A toy robot holds a hollow ball in a pocket. A sprung arm carries this roller across the top of the ball, just ahead of its crown, so that the ball can spin freely and still not roll out.

- Ball: 40 mm across, 3 g, its centre 20 mm above the floor.
- Roller's axis with the arm down: 40.3 mm above the floor and 6.7 mm ahead of the ball's centre. The arm can rise 2.3 mm there and presses with 0.22 N.
- The arm's two eyes have inner faces 28.3 mm apart. A fixed steel pin of 1.5 mm stands 4.15 mm inward from each.
- A bar of the arm passes 2.0 mm behind the axis.

The roller must turn at a touch, without oil, in household dust. Yearly need: 200,000.

The ball drives this roller with a fraction of 0.22 N, so friction at the pins decides the material: acetal, which runs dry on steel.

The axis lies √(6.7² + 20.3²) = 21.4 mm from the ball's centre. A radius under 1.4 mm would not touch the ball, and 2.0 mm would rub the bar. I take 1.6 mm, which keeps the arm slightly lifted and its spring at work. The ball then holds the axis 0.2 mm up, and the underside hangs 1.1 mm below the ball's top. To roll out, the ball must lift the arm 1.3 mm in all, within the arm's travel.

It is 28 mm long, with 0.15 mm free at each end. The bores are 1.6 mm, for 0.1 mm of play, and 4.3 mm deep, so the pins do not touch bottom when the roller is centred. The middle stays solid. The mould parts along the axis, and a short side pin forms each bore with its lead-in.

CAD program (FreeCAD, mm):

```python
"""Keeper roller, drawn along z with its middle at the origin; in the robot its axis lies level, across the ball."""

import math

import FreeCAD as App
import Part
from FreeCAD import Vector

CATCH_D, CATCH_L, CATCH_EYE_X, CATCH_PIN_L = 3.2, 28, 16, 6
PIN_D = 1.5
RUN = 0.1


def seat_bore(mouth, end, d):
    """A core-pin hole with its lead-in."""
    at, way = Vector(0, 0, mouth), Vector(0, 0, end - mouth)
    bore = Part.makeCylinder(d / 2, abs(end - mouth), at, way)
    r = (d + 0.6) / 2
    lead_in = Part.makeCone(r, r - 0.4 * math.tan(math.radians(40)), 0.4, at, way)
    return bore.fuse(lead_in)


roller = Part.makeCylinder(CATCH_D / 2, CATCH_L, Vector(0, 0, -CATCH_L / 2))
for way in (1, -1):
    roller = roller.cut(seat_bore(way * CATCH_L / 2, way * (CATCH_EYE_X - CATCH_PIN_L - 0.3), PIN_D + RUN))

result = roller.removeSplitter()
Part.show(result)
```
